- Two per switch, so 1,000,000 a year.
- Moving contact of a mains changeover switch: joins a middle pad to either of two end pads, carrying 10 A.
- Datum: centre of the middle pad's top face. All pads are 4.8 mm wide, at x = 0 and ±8.4; plastic lands fill most of the spaces between, at the same level.
- Carrier: its centre stops at x = ±2.9. Pocket 10.7 mm long and 1 mm wide, mouth 1.1 mm and roof 5.2 mm above the pads. The contact needs 0.5 mm of free lift.
- Spring: 2 mm across, 6.5 mm free, 0.8 N/mm, in a central bore that ends 6.2 mm above the pads. It should press with about 1.8 N, shared equally.
- It must never touch both end pads.
- During assembly it stands on the uncompressed spring and mustn't fall out of the pocket.

The pocket is only 1 mm wide, so the strip stands on edge: 0.7 mm brass, blanked in one stroke without bends, tumbled for a smooth sliding edge and silver-plated.

The end pads are 12 mm apart. At 10.4 mm long, the bridge can't span them. Two shallow round feet, 7.8 mm apart, carry it. At a stop one rests on the middle pad and the other 0.8 mm inside the end pad's edge.

The spring sits on a saddle 2 mm above the pads, midway between the feet. It is 4.2 mm long there, so it gives 2.3 x 0.8 = 1.8 N, or 0.9 N a foot. Under the saddle remain 1.65 x 0.7 = 1.15 mm², which is 8.7 A/mm² at 10 A.

On either side, shoulders rise to 4.7 mm, leaving the 0.5 mm of lift. On the free spring they still stand 1.3 mm deep in the pocket, which keeps the bridge upright until the switch is closed.

The part in CadQuery (millimetres):

```python
"""Bridge. The moving contact, lying flat. Origin: midway between its feet.
Its shoulders stand 1.3 mm deep in their slot while the spring is still free."""

import cadquery as cq

HEIGHT = 20.8
FLANGE_T = 2
SEAT_H = 0.3
SILL_DEPTH = 9.7
BASE_WALL = 1.5
ROOF_T = 2  # reinforced insulation over live metal, to IEC 60335-1
LUG_T = 0.7
BRIDGE_L = 10.4
BRIDGE_T = 0.7
BRIDGE_LIFT = 0.5
FOOT_L, FOOT_H = 2.6, 0.35  # two shallow arcs share the spring's force
SADDLE_W, SADDLE_H = 2.7, 2  # the spring's seat
PANEL_Z = HEIGHT - FLANGE_T
BASE_Z = PANEL_Z - SILL_DEPTH
FLOOR_Z = BASE_Z + BASE_WALL
PAD_Z = FLOOR_Z + LUG_T
SLIDER_Z = PANEL_Z - SEAT_H
BRIDGE_H = SLIDER_Z - ROOF_T - BRIDGE_LIFT - PAD_Z

bridge = (
    cq.Workplane("XY")
    .workplane(offset=-BRIDGE_T / 2)
    .moveTo(-BRIDGE_L / 2 + FOOT_L, FOOT_H)
    .lineTo(BRIDGE_L / 2 - FOOT_L, FOOT_H)
    .threePointArc((BRIDGE_L / 2 - FOOT_L / 2, 0), (BRIDGE_L / 2, FOOT_H))
    .lineTo(BRIDGE_L / 2, BRIDGE_H)
    .lineTo(SADDLE_W / 2, BRIDGE_H)
    .lineTo(SADDLE_W / 2, SADDLE_H)
    .lineTo(-SADDLE_W / 2, SADDLE_H)
    .lineTo(-SADDLE_W / 2, BRIDGE_H)
    .lineTo(-BRIDGE_L / 2, BRIDGE_H)
    .lineTo(-BRIDGE_L / 2, FOOT_H)
    .threePointArc((-BRIDGE_L / 2 + FOOT_L / 2, 0), (-BRIDGE_L / 2 + FOOT_L, FOOT_H))
    .close()
    .extrude(BRIDGE_T)
    .edges("|Z")
    .fillet(BRIDGE_T / 2)
)

result = bridge
```
